Two skids carry a 656 kg drone on the ground; 48 a year. Take the skid's middle as datum, y along it.

Two legs of 55 mm square tube stand on it at y = ±340 mm, their ends coped for a 50 mm round. Rubber collars, bored 50 mm, 136 mm across and 90 mm long, sit at y = ±432 mm and touch the ground. They are pushed on from the ends, before the ends are plugged.

A landing at twice full weight puts 3.2 kN into each leg.

On rough ground the aircraft may rock forward or back. The skid must catch it before it has tipped 10°, and must not dig in when it slides. For the trailer, stay under 2.3 m long. Mud, rain and stones are normal.

I take 6061-T6 tube, 80 mm across with a 5 mm wall. In a landing the load acts 92 mm from the leg: 3.2 kN x 92 mm = 294 N m, or 14 MPa. The weak place is at the leg, where welding softens the metal to little more than 100 MPa.

The straight part is 1,600 mm long. Its underside runs 28 mm above the ground, and its ends lie about 320 mm beyond the collars' outer edges, so the aircraft tips some 5° before the skid touches.

It must also hold there, and that sets the tube's size. With the whole weight on two skid ends, each takes 3.2 kN at 460 mm from the leg: 1,470 N m, or 71 MPa. A 50 mm tube with a 2.5 mm wall, which would suit the collars and legs as they are, would see 350 MPa, over three times what the metal bears at the weld; even a solid 50 mm bar would see 120 MPa. The price is weight: each skid comes to 6.4 kg, 4.5 kg more than in the 50 mm tube.

So I ask the legs' designer to cope their ends for an 80 mm round, and the collars' designer to bore them 80 mm and to leave out the recesses in their sides, since that bore would take away the hub within them. At 136 mm across they then have 28 mm of rubber all round. The end plugs must fit a bore of 70 mm.

Both ends turn up by 60° on a 160 mm radius, with 45 mm straight tips, and slide over stones and ruts. That radius is twice the diameter; the tube is bent soft and aged afterwards. The rubber collars can still be pushed round such a bend. Overall length is just under 2 m.

The model, in CadQuery:

```python
"""Skid."""

import math
import cadquery as cq

SKID_D = 80  # two skid ends may have to carry the whole aircraft
SKID_WALL = 5
SKID_STRAIGHT = 1600
SKID_BEND_R = 160
SKID_BEND = 60
SKID_TIP = 45


def sin(a):
    return math.sin(math.radians(a))


def cos(a):
    return math.cos(math.radians(a))


SKID_BEND_MIDDLE = (SKID_STRAIGHT / 2 + SKID_BEND_R * sin(SKID_BEND / 2), SKID_BEND_R * (1 - cos(SKID_BEND / 2)))
SKID_BEND_END = (SKID_STRAIGHT / 2 + SKID_BEND_R * sin(SKID_BEND), SKID_BEND_R * (1 - cos(SKID_BEND)))
SKID_END = (SKID_BEND_END[0] + SKID_TIP * cos(SKID_BEND), SKID_BEND_END[1] + SKID_TIP * sin(SKID_BEND))

path = (
    cq.Workplane("YZ")
    .moveTo(-SKID_END[0], SKID_END[1])
    .lineTo(-SKID_BEND_END[0], SKID_BEND_END[1])
    .threePointArc((-SKID_BEND_MIDDLE[0], SKID_BEND_MIDDLE[1]), (-SKID_STRAIGHT / 2, 0))
    .lineTo(SKID_STRAIGHT / 2, 0)
    .threePointArc(SKID_BEND_MIDDLE, SKID_BEND_END)
    .lineTo(*SKID_END)
)

start = cq.Plane(
    origin=(0, -SKID_END[0], SKID_END[1]),
    xDir=(1, 0, 0),
    normal=(0, cos(SKID_BEND), -sin(SKID_BEND)),
)

result = (
    cq.Workplane(start)
    .circle(SKID_D / 2)
    .circle(SKID_D / 2 - SKID_WALL)
    .sweep(path)
)
```
